The frame carries a pallet robot's turning plate on four lifting nuts. Datum: robot centre, slewing ring's seat; depths go down.

- Ring: 116 mm pilot, eight M8 on 134; keep 110 clear.
- Nuts: at (±98, ±165), faces 34 deep, six M6 on 51.
- Guide posts: at (±170, 0), in flanged bushes 50 outside and 50 long, tops 42 deep. With the lift down, the post sockets are 95 deep; the frame must land on them after 2 mm of overrun.
- Turn gearbox: at (-133, 89), face 16 deep, 40 pilot, four M5 on 52.
- Home sensor: M12, 120 from the centre at -22 degrees.
- Wheel motors, below: within 40 of x = 0, from y = ±92 outward; they swing up to 55 deep.
- Cover: M5 at (±122, ±128). Its skirt leaves 436 mm square, less the corner beyond (-146, -74).

Load: 10 kN up to 100 mm off centre, plus 800 N sideways 0.8 m above. 1,500 a year.

The ring needs a flat, stiff seat, and the load has to reach four nuts well outside it. I cast one piece in A356, heat treated to T6: a 12 mm deck with a hub under the ring and beams from nut to nut. The long beams reach 67 mm below the seat, and 90 round the feet; the short ones reach 46.

The worst case puts 10/2 + 1.64/0.152 = 15.8 kN on one long beam. Taken at mid-span of 330 mm, that is 1,300 Nm on about 15 cm³, or 87 MPa, against a yield of about 165 in T6. The ring spreads the load, so this is on the high side, but the corners at the bosses need a test.

The bosses round the posts reach 93 mm down. They hold the bushes and are also the lower stop. All walls have draft. A sharp root can double the stress beside it, and twice 87 MPa is past the yield. So the beams have 3 mm radii at the deck and where their deep parts end, and the short ones flare into the bosses. The long ones still meet the nuts' bosses, the hub and its ribs in sharp corners; these need 3 mm radii too before the mould is made. The long beams run down round the feet, which keeps sharp corners off their lower edges. The feet have 2 mm at the deck, as one stands only 3.5 mm from the gearbox's boss. The nut faces, the feet and the gearbox's face and pilot are milled first, from below; then the frame is screwed down through four feet, and ring seat and the other bores are cut together from above, so they stay square to each other.

The part in build123d (millimetres):

```python
"""Lift frame, with the lift down. z = 0 is the floor; the ring's seat is at z = 202."""

from math import atan2, cos, degrees, radians, sin, tan
from build123d import *

JACK, SCREW_D, NUT_TOP, NUT_PCD = (98, 165), 25, 168, 51
POST_X = 170
BUSH_Z = (109, 160)
DECK_Z = 190
SEAT_Z = 202
MODULE = 2
RING_TEETH = 140
PINION_TEETH = 20
RING_PCD = 134
TURN_ANGLE, TURN_SWING, TURN_FACE = 146, -30, 186
HOME_R, HOME_ANGLE = 120, -22
GUARD_SPACING = (244, 256)
CUT, KEEP = Mode.SUBTRACT, Mode.INTERSECT
SIDES = (-1, 1)


def polar(r, angle, centre=(0, 0)):
    return centre[0] + r * cos(radians(angle)), centre[1] + r * sin(radians(angle))


def bolt_circle(pcd, count, start=0, centre=(0, 0)):
    return [polar(pcd / 2, start + 360 * k / count, centre) for k in range(count)]


def corners(dx, dy, centre=(0, 0)):
    return [(centre[0] + i * dx / 2, centre[1] + j * dy / 2) for i in SIDES for j in SIDES]


def discs(d, points=((0, 0),)):
    with BuildSketch() as sketch:
        with Locations(*points):
            Circle(d / 2)
    return sketch.sketch


def rects(w, h, r=0, points=((0, 0),)):
    with BuildSketch() as sketch:
        with Locations(*points):
            RectangleRounded(w, h, r) if r else Rectangle(w, h)
    return sketch.sketch


def slots(width, *spans):
    """Round-ended bars, each from one point to another."""
    with BuildSketch() as sketch:
        for a, b in spans:
            SlotCenterPoint(((a[0] + b[0]) / 2, (a[1] + b[1]) / 2), b, width)
    return sketch.sketch


def outline(points, r=0):
    with BuildSketch() as sketch:
        with BuildLine():
            turning = sum(a[0] * b[1] - a[1] * b[0] for a, b in zip(points, [*points[1:], points[0]]))
            Polyline(*(points if turning > 0 else points[::-1]), close=True)
        make_face()
        if r:
            fillet(sketch.vertices(), r)
    return sketch.sketch


def pad(sketch, start, end, taper=0, mode=Mode.ADD, on=Plane.XY):
    """Extrudes a sketch from one level of a plane to another; with taper it narrows on the way."""
    base, solids = on.offset(start), []
    way = base.z_dir * (1 if end > start else -1)
    for face in (base * sketch).faces():
        solid = Solid.extrude(face, way * abs(end - start))
        if taper:
            walls = [f for f in solid.faces() if abs(f.normal_at().dot(way)) < 0.5]
            solid = solid.draft(walls, Plane(base.origin, z_dir=way), taper)
        solids.append(solid)
    add(solids, mode=mode)


def holes(d, points, start, end, on=Plane.XY):
    pad(discs(d, points), start, end, mode=CUT, on=on)


def drilled(d, points, top, depth, on=Plane.XY, point=140):
    """Blind holes down from a level, each ending in the drill's point."""
    tip = depth + d / 2 / tan(radians(point / 2))
    bit = Solid.revolve((Plane.XZ * outline([(0, 0), (d / 2, 0), (d / 2, -depth), (0, -tip)])).face(), 360, Axis.Z)
    add([on * Pos(x, y, top) * bit for x, y in points], mode=CUT)


PITCH = {3: 0.5, 4: 0.7, 5: 0.8, 6: 1, 8: 1.25, 10: 1.5}
TAP_DRILL = {3: 2.5, 4: 3.3, 5: 4.2, 6: 5, 8: 6.8, 10: 8.5}
CLEAR = {3: 3.4, 4: 4.5, 5: 5.5, 6: 6.6, 8: 9, 10: 11}


def tapped(m, points, top, depth, on=Plane.XY):
    """Blind threads, drilled three pitches deeper."""
    drilled(TAP_DRILL[m], points, top, depth + 3 * PITCH[m], on)
    holes(m, points, top, top - depth, on)


def blend_roots(part, level, way, r):
    """Fillets the feet of all that stands on a level, upward (1) or downward (-1)."""
    walls = [f for f in part.faces() if (f.center().Z - level) * way > 0.5]
    feet = [e for f in walls for e in f.edges().filter_by_position(Axis.Z, level - 0.01, level + 0.01) if abs(f.normal_at(e @ 0.5).Z) < 0.5]
    fillet(feet, r)


SCREWS_AT = corners(2 * JACK[0], 2 * JACK[1])
POSTS = [(end * POST_X, 0) for end in SIDES]


def at_jacks(points):
    """A pattern about each screw's axis; where y is negative it is turned half round."""
    return [(x + dx, y + dy) if y > 0 else (x - dx, y - dy) for x, y in SCREWS_AT for dx, dy in points]


BUSH_LIP = 5
GUIDE_BORE, GUIDE_RECESS = 50, 66
PINION_AT = polar(MODULE * (RING_TEETH + PINION_TEETH) / 2, TURN_ANGLE)
NUT_HOLES = [polar(NUT_PCD / 2, a) for a in (-45, 0, 45, 135, 180, 225)]  # DIN 69051 form B, hole pattern 1
NUT_SCREWS = at_jacks(NUT_HOLES)
RING_SCREWS = bolt_circle(RING_PCD, 8, 22.5)
TURN_GEARBOX_SCREWS = bolt_circle(52, 4, TURN_SWING, PINION_AT)
GUARD_SPACERS = corners(*GUARD_SPACING)
RING_PILOT = 116
RIB_Z = 172
NUT_BOSS = 68
BEAM_X, BEAM_Z, SIDE_BEAM_Z, HEAD_WELLS = 76, 135, 156, {5: 5, 6: 9}
FRAME_CLAMPS, FRAME_FEET, FOOT_WELL = corners(70, 250), corners(2 * BEAM_X, 210), (14, 8)
ROOT_Z = DECK_Z + 0.1  # the radii of beams and feet run out just inside the deck


def lift_beam(plan, reach, underside):
    """A beam along x, with 3 mm radii at the deck and in its side view. The underside is given from the end of the deep part inward."""
    shoulder = NUT_TOP + 0.2  # just short of the milled nut faces
    half = [(reach + 20, SEAT_Z), (reach + 20, shoulder), (reach - 40, shoulder), *underside]
    with BuildPart() as part:
        pad(plan, ROOT_Z, min(z for _, z in underside) - 3, 2)
        pad(outline(half + [(-x, z) for x, z in half[::-1]], 3), -40, 40, mode=KEEP, on=Plane.XZ)
        pad(rects(2 * reach + 30, 48), ROOT_Z + 2, ROOT_Z)  # lies within the deck
        blend_roots(part, ROOT_Z, -1, 3)
    return part.part


def lift_frame_casting(stock=0):
    """A deck with a hub under the ring, and four beams from nut to nut."""
    gearbox = Pos(*PINION_AT) * Rot(Z=TURN_SWING)
    with BuildSketch() as deck:
        add(rects(2 * JACK[0] + 78, 2 * JACK[1] + 78, 39))
        add(slots(90, POSTS))
        add(gearbox * rects(76, 76, 10))
    with BuildPart() as part:
        pad(deck.sketch, SEAT_Z + 3, DECK_Z, 2)
        pad(discs(164), DECK_Z, RIB_Z, 2)
        for x, y in SCREWS_AT + POSTS:
            pad(slots(22, (polar(70, degrees(atan2(y, x))), (x, y))), DECK_Z, RIB_Z + 1, 3)
        pad(discs(NUT_BOSS, SCREWS_AT), DECK_Z, NUT_TOP - stock, 2)
        pad(discs(80, POSTS), DECK_Z, BUSH_Z[0] - stock, 1.2)
        pad(gearbox * rects(66, 66, 6), DECK_Z, TURN_FACE - stock, 2)
        blend_roots(part, DECK_Z, -1, 2)
        # The long beams run down round the feet; the short ones flare into the nuts' bosses
        long_beam = lift_beam(slots(17, ((-JACK[1], 0), (JACK[1], 0))), JACK[1],
                              [(JACK[1] - 42, BUSH_Z[0] + 3), (93, BUSH_Z[0] + 3), (92, BEAM_Z)])
        flare = [(JACK[0] - 35, -8.5), (JACK[0] - 24, -19.5), (JACK[0] + 7, -19.5)]
        flare += [(x, -y) for x, y in flare[::-1]]
        short_beam = lift_beam(outline(flare + [(-x, -y) for x, y in flare], 5), JACK[0], [(JACK[0] - 41, SIDE_BEAM_Z)])
        for side in SIDES:
            add(Pos(side * BEAM_X, 0) * Rot(Z=90) * long_beam)
            add(Pos(0, side * JACK[1]) * short_beam)
        with BuildPart(mode=Mode.PRIVATE) as feet:
            pad(rects(200, 250), ROOT_Z + 2, ROOT_Z)
            pad(discs(22, FRAME_FEET), ROOT_Z, BUSH_Z[0] - stock, 1.2)
            blend_roots(feet, ROOT_Z, -1, 2)  # 3 would run into the gearbox's boss
        add(feet.part)
        pad(discs(RING_PILOT - 10), SEAT_Z + 3, RIB_Z, -2, CUT)
        pad(discs(SCREW_D + 5, SCREWS_AT), SEAT_Z + 3, NUT_TOP - stock, -2, CUT)
        pad(discs(GUIDE_BORE - 10, POSTS), SEAT_Z + 3, BUSH_Z[0] - stock, -1.2, CUT)
    return part.part


with BuildPart() as part:
    add(lift_frame_casting())
    split(bisect_by=Plane.XY.offset(SEAT_Z), keep=Keep.BOTTOM)
    holes(RING_PILOT, [(0, 0)], SEAT_Z, RIB_Z)
    holes(GUIDE_BORE, POSTS, SEAT_Z, BUSH_Z[0])
    holes(GUIDE_RECESS, POSTS, SEAT_Z, BUSH_Z[1] - BUSH_LIP)
    holes(CLEAR[6], NUT_SCREWS + FRAME_CLAMPS, SEAT_Z, NUT_TOP)
    holes(11, NUT_SCREWS, SEAT_Z, SEAT_Z - HEAD_WELLS[6])
    holes(CLEAR[8], FRAME_FEET, SEAT_Z, BUSH_Z[0])
    drilled(FOOT_WELL[0], FRAME_FEET, SEAT_Z, FOOT_WELL[1], point=118)
    tapped(8, RING_SCREWS, SEAT_Z, 18)
    tapped(5, GUARD_SPACERS, SEAT_Z, 10)
    holes(32, [PINION_AT], SEAT_Z, TURN_FACE)
    holes(40, [PINION_AT], TURN_FACE + 4, TURN_FACE)
    holes(CLEAR[5], TURN_GEARBOX_SCREWS, SEAT_Z, TURN_FACE)
    holes(10, TURN_GEARBOX_SCREWS, SEAT_Z, SEAT_Z - HEAD_WELLS[5])
    holes(12, [polar(HOME_R, HOME_ANGLE)], SEAT_Z, DECK_Z)

result = part.part
```
